At the operator's end of a robot's beam, a clear screen keeps hands away from a moving carriage and a cable chain that stands 280 mm above the rail seats. It is held against the inside of a tray's upturned end sheet, which spans x = −306 to 160 mm from the beam's middle and −46 to 52 mm from the rail seats; this sheet has M5 screws at (−264, −2) and (136, 38) and M6 screws at (±80, 6), and a crash can bring the carriage within 19 mm of it. The side screen's outer face lies at x = −304, the hall runs from 10 to 40 °C with oil mist, and 300 are needed a year.

The screen has to stay clear and survive a knock, so it is polycarbonate; acrylic would crack sooner at the screw holes. A flat sheet cut on a CNC router needs no tooling.

At 5 mm thick it leaves 14 mm to the carriage in the worst crash. It measures 453 × 352 mm. Its top edge is 322 mm above the rail seats, 42 mm over the chain. One end, at x = −303, laps 4 mm of the side screen's thickness and closes that corner. The other stops at 150, inside the tray's end. The corners have a 4 mm radius.

All four holes are 7 mm. Between the outer screws, 400 mm apart, the plastic grows by 400 × 30 × 65 × 10⁻⁶ = 0.8 mm over the hall's range, and 7 mm gives each M5 screw 1 mm to either side. The M6 screws have 0.5 mm, enough because they are only 160 mm apart.

The model, in CadQuery:

```python
"""Far screen."""

import cadquery as cq

BOTH = (-1, 1)
BUFFER_X = 80
TRAY_OUT = -306
TRAY_FAR = 227
TRAY_SHEET = 2
SCREEN = 5
SCREEN_LOW = -30
SCREEN_TOP = 322
FAR_SCREEN_END = 150

SCREEN_X = TRAY_OUT + TRAY_SHEET
SPACER_POINTS = [(side * BUFFER_X, 6) for side in BOTH]
FAR_SCREEN_POINTS = [(-264, -2), (136, 38)]

plane = cq.Workplane("XZ", origin=(0, TRAY_FAR - TRAY_SHEET, 0))

screen = (
    plane
    .moveTo((SCREEN_X + 1 + FAR_SCREEN_END) / 2, (SCREEN_LOW + SCREEN_TOP) / 2)
    .rect(FAR_SCREEN_END - (SCREEN_X + 1), SCREEN_TOP - SCREEN_LOW)
    .extrude(SCREEN)
    .edges("|Y")
    .fillet(4)
    .copyWorkplane(plane)
    .pushPoints(FAR_SCREEN_POINTS + SPACER_POINTS)
    .circle(7 / 2)
    .cutBlind(SCREEN)
)

result = screen
```
